A servo in a snake robot needs a new rear cover that also carries the joint's second bearing and bolts the servo to the module behind. With the joint axis as Z and the spine as X, the case spans x = −30 to 10 and y = ±10 mm and ends at z = −15. A notch for the servo's old lead, 6.6 mm wide, runs up the middle of its front wall to z = −12.4. Four M2 screws enter at x = 7 and −27, y = ±7.2. The bearing, 6 × 10 × 3 mm, sits on the axis and takes 80 N. The arm's sleeve goes into it from the servo's side, with a flange 6.9 mm in diameter and 0.6 mm thick. The plate behind touches at x = −30, with M3 screws at y = ±17, z = −9.7, and passes on 2.9 N m. A 1 mm circuit board, with status lamps to show at its −Y edge, lies with its underside at z = −17.5; parts below it need 1.5 mm, or 3.5 mm between x = −23 and −8. Its 22 × 6 mm connector is centred at x = −2.2, y = 14.3. A bracket arm swings past at z = −23; a cable tie round it, 16 to 20 mm out along the arm, reaches z = −21.6. Motor heat should leave this way. 64 a year.

Bearing seat, threads and heat path in one piece call for metal, so I mill it from 6061-T6.

The bearing goes in from the inside, into a 9.99 mm bore against a 0.7 mm lip. The underside there is at z = −22.5, 0.5 mm clear of the swinging arm. Towards the rear the back is 1.5 mm deeper, where the arm never comes.

Two ears carry the link screws in 7.5 mm of thread. The joint behind can pry the servo off its plate in either direction. At worst it tips over the ears' top edge, 4 mm from the screws, and each pulls 2.9 / 0.004 / 2 = 363 N, which an M3 screw bears easily.

The board rests on a ledge, with pockets 1.7 and 3.7 mm deep under it. Beyond y = 8 mm a relief for the tracks alone would leave 0.5 mm, 1 mm too little for parts, so a well 12 mm long carries the shallow pocket out to y = 15.9 mm, past the connector's pins. Two places still fall short of the 1.5 mm that the parts need, and I ask the board's designer to keep parts off them: a circle of 11 mm on the axis, where the bearing leaves 1.3 mm and the turning flange of the sleeve only 0.7 mm, and the outermost 1.4 mm of the board beyond y = 8 mm, where there is 0.5 mm at most. Neither can go deeper. With 1.5 mm over the flange, the bearing would end at z = −22.6, 0.4 mm from the arm, where its lip and the arm's clearance take 1.2 mm; and at the board's outer edge the hood's sloping floor would be down to 0.4 mm. A hood with 1 mm side walls shields the connector. Its underside slopes up at 30° from y = 11.5 mm; left flat, it would strike the cable tie. Three notches in the rim let the board's status lamps show.

CAD program (build123d, mm):

```python
"""Servo back."""

import math
from build123d import *

REAR, NOSE, SIDE = -30, 10, 10
CASE_R = 1.5
CASE_WALL = 1.3
RIM = -15
CASE_SCREWS = [(x, y) for x in (7, -27) for y in (7.2, -7.2)]
POST = 2  # from a case screw to the flats of its post
LINK_SPAN, LINK_OFFSET = 17, -9.7
BACK_FACE, BACK_HEEL, HEEL_END = -22.5, -24, -13.2
EAR_END, EAR_R = -20, 4
CASE_PLAY = 0.1
HOOD_START, HOOD_SIDE, HOOD_TOP, HOOD_KNEE, HOOD_WALL = -14.5, 19, -11.6, 11.5, 1
HOOD_SLOPE, HOOD_EDGE = 30, 0.5
NECK_R = 1.5
TONGUE_W, TONGUE_TOP = 6.4, -12.5
LAMPS_X, LAMP_SLOT_W, LAMP_SLOT_Z = (0, -3, -6), 1.6, -16.6
LEDGE_W, SHALLOW_FLOOR, DEEP_FLOOR, DEEP_END = 0.7, -19.2, -21.2, -7
PIN_WELL = (12, 1.6)  # under the bus connector's pins and the parts beside them: its length, and its reach past the pins' middle
TAB_RELIEF = 0.5  # keeps the tracks under the board's tab off the metal
POCKET_R = 1.3
CASE_SCREW_SEAT, CASE_SCREW_BORE = -20.8, 4.3
PIVOT_BEARING = (6, 10, 3)  # MR106ZZ: it bears 218 N, and the next joint's stall torque puts 80 N on it
PIVOT_SEAT, PIVOT_LIP_D = -21.8, 9
GRIP, LEAD_IN = 0.01, 0.3  # interference of a bearing or pin in its seat, and the seat's chamfer
SEAT_RELIEF = (10.2, 0.6)  # lets the reamer run out
BOARD_PLAY = 0.2
CONTROLLER_Z = -17.5
TAB_START, TAB_SIDE = -9, 17.3
BUS_AT = (-2.2, 14.3)


def outline(corners, plane=Plane.XY):
    """A flat face through corners (u, v) or (u, v, radius), facing along the plane's normal."""
    area = sum(a[0] * b[1] - a[1] * b[0] for a, b in zip(corners, corners[1:] + corners[:1]))
    with BuildSketch() as sketch:
        Polygon(*[c[:2] for c in (corners if area > 0 else corners[::-1])], align=None)
        for u, v, *radius in corners:
            if radius:
                fillet(sketch.vertices().sort_by_distance((u, v, 0))[0], radius[0])
    return plane * sketch.sketch


def rectangle(u0, u1, v0, v1, *radius):
    return [(u0, v0, *radius), (u1, v0, *radius), (u1, v1, *radius), (u0, v1, *radius)]


def circles(centres, diameter, plane=Plane.XY):
    with BuildSketch() as sketch:
        with Locations(*centres):
            Circle(diameter / 2)
    return plane * sketch.sketch


def level(z):
    """The plane (x, y) at z, facing +Z."""
    return Plane.XY.offset(z)


def across(x):
    """The plane (y, z) at x, facing +X."""
    return Plane.YZ.offset(x)


def polar(radius, angle):
    return radius * math.cos(math.radians(angle)), radius * math.sin(math.radians(angle))


CENTRE = [(0, 0)]


def case_room(inset, radius):
    """The servo's inside between its four screw posts, anticlockwise from the rear."""
    x0, x1, y = REAR + CASE_WALL + inset, NOSE - CASE_WALL - inset, SIDE - CASE_WALL - inset
    p0, p1, q = CASE_SCREWS[2][0] + POST + inset, CASE_SCREWS[0][0] - POST - inset, CASE_SCREWS[0][1] - POST - inset
    post = 1.8 + inset
    near = [(x0, -q, radius), (p0, -q, post), (p0, -y, radius), (p1, -y, radius), (p1, -q, post), (x1, -q, radius)]
    return near + [(u, -v, r) for u, v, r in near[::-1]]


def back_plan():
    """The servo back seen along Z, with both ears and the connector's hood."""
    ear = LINK_SPAN + EAR_R
    return [(REAR, -ear), (EAR_END, -ear), (EAR_END, -SIDE, NECK_R), (NOSE, -SIDE, CASE_R), (NOSE, HOOD_SIDE, 0.5),
            (HOOD_START, HOOD_SIDE, 0.5), (HOOD_START, SIDE, NECK_R), (EAR_END, SIDE, NECK_R), (EAR_END, ear), (REAR, ear)]


def ear_profile():
    """Both ears seen along X: each leans out from the heel to the boss round its link screw."""
    with BuildSketch() as sketch:
        with Locations((LINK_SPAN, LINK_OFFSET), (-LINK_SPAN, LINK_OFFSET)):
            Circle(EAR_R)
        run, rise = LINK_SPAN - SIDE, LINK_OFFSET - BACK_HEEL
        lean = math.degrees(math.atan2(rise, run) - math.asin(EAR_R / math.hypot(run, rise)))
        dy, dz = polar(EAR_R, lean - 90)
        side = [(SIDE, BACK_HEEL), (LINK_SPAN + dy, LINK_OFFSET + dz), (LINK_SPAN, LINK_OFFSET + EAR_R)]
        Polygon(*side, *[(-y, z) for y, z in side[::-1]], align=None)
    return sketch.sketch


def hood_room():
    return [(HOOD_START + HOOD_WALL, SIDE + CASE_PLAY), (NOSE - HOOD_WALL, SIDE + CASE_PLAY),
            (NOSE - HOOD_WALL, HOOD_SIDE - HOOD_WALL), (HOOD_START + HOOD_WALL, HOOD_SIDE - HOOD_WALL)]


def hood_plan():
    return [(HOOD_START, SIDE + CASE_PLAY), (NOSE, SIDE + CASE_PLAY)] + back_plan()[4:6]


def hood_mouth():
    rear, front, far, _ = hood_room()
    return [(rear[0], SIDE), (front[0], SIDE), (*far, POCKET_R), (rear[0], far[1], POCKET_R)]


def tongue_plan():
    """Fills the notch where the servo's own lead came out."""
    return rectangle(NOSE - CASE_WALL, NOSE, -TONGUE_W / 2, TONGUE_W / 2)


def board_pocket():
    """The controller board's room in the back, joined to the connector's room by the tab's way."""
    room, (rear, front, far, _) = case_room(0, POCKET_R), hood_room()
    tab = TAB_START - BOARD_PLAY
    return room[:8] + [(room[8][0], front[1]), (*front, POCKET_R), (*far, POCKET_R), (rear[0], far[1], POCKET_R),
                       (*rear, POCKET_R), (tab, rear[1]), (tab, room[8][1])] + room[9:]


def deep_pocket():
    room = case_room(LEDGE_W, POCKET_R)
    return rectangle(room[2][0] + 0.5, DEEP_END, room[2][1], -room[2][1], 2.1)


def shallow_pocket():
    return [c[:2] + (POCKET_R if c[2] == POCKET_R else 1.4,) for c in case_room(LEDGE_W, POCKET_R)]


def tab_pocket():
    rim = LEDGE_W - BOARD_PLAY
    return rectangle(TAB_START + rim, shallow_pocket()[8][0], 0, TAB_SIDE - rim, POCKET_R)


def pin_well():
    """A bay of the room under the board, out to the bus connector's pins."""
    (x, y), (length, reach) = BUS_AT, PIN_WELL
    return rectangle(x - length / 2, x + length / 2, 0, y + reach, POCKET_R)


ear_top, seat = LINK_OFFSET + EAR_R, PIVOT_SEAT
with BuildPart() as back:
    extrude(outline(back_plan(), level(BACK_HEEL)), amount=RIM - BACK_HEEL)
    for side in (1, -1):
        extrude(outline(rectangle(REAR, EAR_END, side * (SIDE + CASE_PLAY), side * (LINK_SPAN + EAR_R)), level(RIM)), amount=ear_top - RIM)
    with BuildSketch(across(REAR)):
        Rectangle(60, 60)
        add(ear_profile(), mode=Mode.SUBTRACT)
    extrude(amount=EAR_END + NECK_R - REAR, mode=Mode.SUBTRACT)
    extrude(outline(hood_plan(), level(RIM)), amount=HOOD_TOP - RIM)
    extrude(outline(tongue_plan(), level(RIM)), amount=TONGUE_TOP - RIM)
    # the step and the slope that let the pivot arm swing by
    extrude(outline(rectangle(HEEL_END, NOSE, -SIDE, SIDE), level(BACK_FACE)), amount=-2, mode=Mode.SUBTRACT)
    extrude(outline(rectangle(HOOD_START - NECK_R, NOSE, SIDE, HOOD_SIDE), level(BACK_FACE)), amount=-2, mode=Mode.SUBTRACT)
    slope = math.tan(math.radians(HOOD_SLOPE))
    under_hood = [(HOOD_KNEE, BACK_FACE), (HOOD_SIDE, BACK_FACE + (HOOD_SIDE - HOOD_KNEE) * slope), (HOOD_SIDE, BACK_FACE)]
    extrude(outline(under_hood, across(NOSE)), amount=HOOD_START - NECK_R - NOSE, mode=Mode.SUBTRACT)
    edge = [(HOOD_SIDE - HOOD_EDGE, HOOD_TOP), (HOOD_SIDE, HOOD_TOP), (HOOD_SIDE, HOOD_TOP - HOOD_EDGE)]  # where the wires pass
    extrude(outline(edge, across(NOSE)), amount=HOOD_START - NOSE, mode=Mode.SUBTRACT)
    # rooms for the controller board, its parts and the connector
    extrude(outline(board_pocket(), level(CONTROLLER_Z)), amount=RIM - CONTROLLER_Z, mode=Mode.SUBTRACT)
    extrude(outline(hood_mouth(), level(RIM)), amount=HOOD_TOP - RIM, mode=Mode.SUBTRACT)
    for pocket, floor in ((shallow_pocket(), SHALLOW_FLOOR), (deep_pocket(), DEEP_FLOOR), (pin_well(), SHALLOW_FLOOR), (tab_pocket(), CONTROLLER_Z - TAB_RELIEF)):
        extrude(outline(pocket, level(floor)), amount=CONTROLLER_Z - floor, mode=Mode.SUBTRACT)
    for x in LAMPS_X:
        extrude(outline(rectangle(x - LAMP_SLOT_W / 2, x + LAMP_SLOT_W / 2, -SIDE, CASE_WALL - SIDE), level(LAMP_SLOT_Z)), amount=2, mode=Mode.SUBTRACT)
    # the pivot bearing's seat, the case screws and the link screws
    extrude(circles(CENTRE, PIVOT_BEARING[1] - GRIP, level(seat)), amount=SHALLOW_FLOOR - seat, mode=Mode.SUBTRACT)
    with Locations((0, 0, SHALLOW_FLOOR)):
        mouth = (PIVOT_BEARING[1] - GRIP) / 2
        Cone(mouth, mouth + LEAD_IN, LEAD_IN, align=(Align.CENTER, Align.CENTER, Align.MAX), mode=Mode.SUBTRACT)
    extrude(circles(CENTRE, SEAT_RELIEF[0], level(seat)), amount=SEAT_RELIEF[1], mode=Mode.SUBTRACT)
    extrude(circles(CENTRE, PIVOT_LIP_D, level(seat)), amount=-2, mode=Mode.SUBTRACT)
    extrude(circles(CASE_SCREWS, 2.2, level(RIM)), amount=BACK_HEEL - RIM, mode=Mode.SUBTRACT)
    extrude(circles(CASE_SCREWS, CASE_SCREW_BORE, level(CASE_SCREW_SEAT)), amount=-4, mode=Mode.SUBTRACT)
    extrude(circles([(y, LINK_OFFSET) for y in (LINK_SPAN, -LINK_SPAN)], 3, across(REAR)), amount=EAR_END - REAR, mode=Mode.SUBTRACT)

result = back.part
```
